Each arm of a folding drone has two tubes. This part ends one tube and hinges it to a frame bracket. Datum: the bracket's upright face (x = 0, outward positive) and its foot (z = 0), in mm.

- Tube: 25 outside, 0.6 wall. Its axis crosses the face at z = 24.5, rises 8 degrees, and the tube starts 4 out.
- A cable plug, 16 x 11, passes through into the tube.
- Hinge pin: 5, across, at x = 5, z = 5, in a fork 20.6 wide.
- The arm folds down 90 degrees, onto a stop on the face from z = 0 to -12.
- A latch pivots upright at x = -9. Its hub has radius 8.5; its hook, inner radius 13, works from z = 42.5 to 48.
- The twin tube is 43 away.
- Loads: 82 N of lift 443 out; 190 N at the hook; 6.8 kN on the stop, 15 from the pin, if the arm is dropped.
- 400 a year.

The dropped arm sets the lug. It is 20 mm wide, so 6.8 kN bears on the 5 mm pin with 68 MPa, which 6061-T6 takes. The underside is hollowed by a shallow arch, so that only the heel, far from the pin, meets the stop.

The barrel leaves about 3 mm round a 25.1 mm bore. The tube is glued in over 23 mm and stops on a ledge, whose 24 mm opening passes the plug. Two M3 screws back up the glue. They enter from the sides, where lift puts no bending stress in the tube, through flats 31.4 mm apart. That leaves 11.6 mm to the twin.

On top stands a lip, 8 mm wide and 4 mm thick. Its outer face is an arc of 13 mm radius about the latch's pivot, so the hook slides round it without loosening. At 190 N the lip bends with about 40 MPa.

It is milled: section and bore from the mouth, lug and lip from the sides, and the lip's arc from above, along the latch's axis.

The model, in build123d:

```python
"""Socket. The origin is where the tube's axis crosses the bracket's face; x runs outward along the tube, which is drawn level."""

from math import acos, atan2, cos, dist, hypot, pi, radians, sin, tan
from build123d import *

GLUE_GAP, LEAD_IN = 0.1, 0.5
REAMED_OVER = 0.03  # pins are ground bar, and run in holes reamed this much over
PLATE_T = 2.5
GAP = 35
DIHEDRAL = 8
TUBE_D = 25
TUBE_Z = 24.5
HINGE = (5, 5)
HINGE_PIN_D = 5
SOCKET_R, SOCKET_WIDTH, SOCKET_LENGTH, SOCKET_FLOOR, SOCKET_WAY, SOCKET_SCREW_X = 15.5, 31.4, 27, 4, 24, 15
LUG_WIDTH = 20
LUG_DEPTH = 28
LUG_FLAT = 23.5
LUG_ARCH_X, LUG_ARCH_R, LUG_ARCH = 12.5, 12, 1  # so that only the lug's heel meets the stop
LIP_DEPTH, LIP_WIDTH, LIP_TOP = 4, 8, 23
LATCH_X = -9
LATCH_HOOK_Z = 5
LATCH_CATCH = LIP_DEPTH - LATCH_X
LIP_FACE_Z = GAP + PLATE_T + LATCH_HOOK_Z - 0.2
HANG = (Align.CENTER, Align.CENTER, Align.MAX)


def turned(point, angle, about=(0, 0)):
    """A point of the plane, turned about the origin and then shifted."""
    c, s = cos(radians(angle)), sin(radians(angle))
    return about[0] + point[0] * c - point[1] * s, about[1] + point[0] * s + point[1] * c


def outline(*corners):
    """The outline that a string takes anticlockwise round circles (x, y, radius); a negative radius is a hollow, 0 a sharp corner."""
    normals = [atan2(b[1] - a[1], b[0] - a[0]) - acos((a[2] - b[2]) / dist(a[:2], b[:2])) for a, b in zip(corners, corners[1:] + corners[:1])]

    def on(corner, angle):
        return corner[0] + corner[2] * cos(angle), corner[1] + corner[2] * sin(angle)

    with BuildSketch() as sketch:
        with BuildLine():
            for k, corner in enumerate(corners):
                arrive, leave = normals[k - 1], normals[k]
                if corner[2]:
                    sweep = (leave - arrive) % (2 * pi) - (2 * pi if corner[2] < 0 else 0)
                    ThreePointArc(on(corner, arrive), on(corner, arrive + sweep / 2), on(corner, leave))
                Line(on(corner, leave), on(corners[(k + 1) % len(corners)], leave))
        make_face()
    return sketch.sketch


def rounded(*corners):
    """A polygon of corners (x, y, radius), anticlockwise."""
    with BuildSketch() as sketch:
        Polygon(*[c[:2] for c in corners], align=None)
        for x, y, radius in corners:
            if radius:
                fillet(sketch.vertices().sort_by_distance((x, y, 0))[0], radius)
    return sketch.sketch


def lead_in(d, size=LEAD_IN):
    """The chamfer at the mouth of a bore."""
    with BuildPart() as cone:
        Cone(d / 2 - size, d / 2 + size, 2 * size, align=HANG)
    return cone.part


def both_faces(plane, width, *points):
    """Places that look out of each face of a piece which lies about this plane."""
    return [plane * Pos(x, y) * turn * Pos(0, 0, width / 2) for x, y in points for turn in (Location(), Rot(180, 0, 0))]


def between(a, b, radius=0):
    """A rectangle from corner to corner."""
    return rounded((a[0], a[1], radius), (b[0], a[1], radius), (b[0], b[1], radius), (a[0], b[1], radius))


def hollows(sketch, test):
    return [v for v in sketch.vertices() if test(v.X, v.Y)]


def level(x, z):
    """A point measured from the bracket's face and foot, in the socket's frame."""
    return turned((x, z - TUBE_Z), -DIHEDRAL)


def on(place, *points, body="frame"):
    return [(body, place, p, v) for p, v in points]


pad = SOCKET_WIDTH / 2
lip_foot = level(LIP_DEPTH, TUBE_Z + SOCKET_R / cos(radians(DIHEDRAL)) + LIP_DEPTH * tan(radians(DIHEDRAL)))
with BuildPart() as socket:
    with BuildSketch(Plane.YZ) as section:
        add(outline((pad, -3, 0), (pad, 3, 0), (0, 0, SOCKET_R), (-pad, 3, 0), (-pad, -3, 0), (0, 0, SOCKET_R)))
        Rectangle(LUG_WIDTH, LUG_DEPTH, align=(Align.CENTER, Align.MAX))
        Rectangle(LIP_WIDTH, 24, align=(Align.CENTER, Align.MIN))
        fillet(hollows(section, lambda x, y: abs(hypot(x, y) - SOCKET_R) < 0.01 and abs(x) < LUG_WIDTH / 2 + 0.01), 3.5)
    extrude(amount=SOCKET_LENGTH, both=True)
    with BuildSketch(Plane.XZ):
        add(rounded((*level(0, 0), HINGE[0] + 1), (*level(LUG_FLAT, 0), 2), (SOCKET_LENGTH, -SOCKET_R, 0), (SOCKET_LENGTH, SOCKET_R, 0),
                    (*lip_foot, 2.1), (*level(LIP_DEPTH, TUBE_Z + LIP_TOP), 1), (*level(0, TUBE_Z + LIP_TOP), 1)))
        with Locations(level(*HINGE)):
            Circle((HINGE_PIN_D + REAMED_OVER) / 2, mode=Mode.SUBTRACT)
        with Locations(level(LUG_ARCH_X, LUG_ARCH - LUG_ARCH_R)):
            Circle(LUG_ARCH_R, mode=Mode.SUBTRACT)
    extrude(amount=SOCKET_WIDTH, both=True, mode=Mode.INTERSECT)
    with Locations(Plane.YZ.offset(SOCKET_LENGTH)):
        CounterBoreHole(SOCKET_WAY / 2, (TUBE_D + GLUE_GAP) / 2, SOCKET_LENGTH - SOCKET_FLOOR)
        add(lead_in(TUBE_D + GLUE_GAP), mode=Mode.SUBTRACT)
    with Locations(Plane.XZ * Pos(SOCKET_SCREW_X, 0)):
        Hole(1.5)
    with Locations(*both_faces(Plane.XZ, LUG_WIDTH, level(*HINGE))):
        add(lead_in(HINGE_PIN_D + REAMED_OVER), mode=Mode.SUBTRACT)
    with BuildSketch(Plane(Rot(0, DIHEDRAL, 0) * Pos(LATCH_X, 0, LIP_FACE_Z - TUBE_Z))):  # the lip's face is an arc about the latch's pivot
        add(between((LATCH_CATCH - 1, -LIP_WIDTH), (LATCH_CATCH + 3, LIP_WIDTH)))
        Circle(LATCH_CATCH, mode=Mode.SUBTRACT)
    extrude(amount=LIP_TOP, mode=Mode.SUBTRACT)

result = socket.part
```
